- Closes the back of a benchtop sputter coater and comes off for service. With it on, nothing live may be reached. Mains and 850 V run behind it, so the panel itself must be earthed, through its screws to the earthed chassis and deck.
- It also ties the deck, which carries chamber and lid (about 2 kg), to the chassis.
- Datum (mm): x from the middle, to the right as seen from the front; z from the bench.
- Chassis wall: top at z 80, M3 threads at x ±65, z 73. Fittings on the wall stand out as high as z 62.5.
- Deck: two tabs flush with that wall, M3 threads at x ±65, z 236.
- Cover round it: inside faces at x ±98.5 and z 252.5, corner radius 5. Its top is clamped between chamber and deck, and its sides are screwed to the chassis.
- Chamber's axis: 107 mm in front of the panel.
- Pump's oil sight glass: 20 across, at x 38, z 101.5, to be read from outside.
- Exhaust hose: 10 across, passes out at x 38, z 227.5.
- The machine draws 170 W, and its fan blows the warm air out here.
- Yearly number: 200.

This is a flat plate with holes, so laser cutting alone makes it: 1.5 mm DC01 sheet, powder-coated. The deck's load, some 20 N, sits 107 mm in front of the panel and would tip the deck with 2.1 N m, but the cover clamped to the deck takes that. What is left for the panel acts in the plane of the sheet, where it is stiff without any fold.

- **Outline:** 196 × 186 mm with 5 mm corners leaves 0.5 mm to the cover at the sides and top. The lower edge at z 66 clears the wall's fittings by 3.5 mm and still overlaps the wall by 14 mm.
- **Air:** 34 slots of 36 × 4 mm, in two rows between oil window and exhaust, open 4,800 mm². At 4 mm wide they keep fingers out.
- **Oil window:** an upright slot of 26 × 6 mm shows the full 20 mm height of the glass.
- **Exhaust:** an 11 mm hole for the 10 mm hose.
- **Screw holes:** 4 mm for M3, so chassis and deck may be 0.5 mm out of line in any direction.
- **Earth:** the powder coat insulates, so each screw gets a toothed washer under its head, which bites through to the steel.

The model, in CadQuery:

```python
"""Rear panel."""

import cadquery as cq

SHEET = 1.5
TOP_Z = 254
COVER_R = 5
CEILING_Z = TOP_Z - SHEET
FOOT_H = 17
FLOOR_Z = FOOT_H + SHEET
PANEL_W = 196
PANEL_TOP_Z = CEILING_Z - 0.5
SIDES = (-1, 1)
REAR_PANEL_Z = 66
REAR_LOW = [(s * 65, 73) for s in SIDES]  # x, z
REAR_HIGH = [(s * 65, 236) for s in SIDES]  # x, z
VENT_L, VENT_W, VENT_PITCH = 36, 4, 9
MOUNT_H = 15
PUMP_AT = cq.Vector(38, 210, FLOOR_Z + MOUNT_H)
CASE_TOP = 106
EXHAUST = (0, 40)
SIGHT_Z = 68
MIST_H = 52
MIST_SPOUT = 11
EXHAUST_D = 10
EXHAUST_R = 25
EXHAUST_AT = PUMP_AT + cq.Vector(*EXHAUST, CASE_TOP + MIST_H)

# Service panel with air outlet, exhaust and oil-level window; its origin is the middle of its lower edge
panel = (
    cq.Workplane("XY")
    .box(PANEL_W, PANEL_TOP_Z - REAR_PANEL_Z, SHEET, centered=(True, False, False))
    .edges("|Z")
    .fillet(COVER_R)
)
openings = (
    cq.Workplane("XY", origin=(0, -REAR_PANEL_Z, 0))
    .pushPoints(REAR_LOW + REAR_HIGH)
    .circle(2)
    .pushPoints([(PUMP_AT.x, PUMP_AT.z + SIGHT_Z)])
    .slot2D(26, 6, 90)
    .pushPoints([(EXHAUST_AT.x, EXHAUST_AT.z + MIST_SPOUT + EXHAUST_R)])
    .circle(EXHAUST_D / 2 + 0.5)
    .extrude(SHEET)
)
vents = (
    cq.Workplane("XY", origin=(0, 172 - REAR_PANEL_Z, 0))
    .rarray(VENT_PITCH, VENT_L + 10, 17, 2)
    .slot2D(VENT_L, VENT_W, 90)
    .extrude(SHEET)
)

result = panel.cut(openings).cut(vents)
```
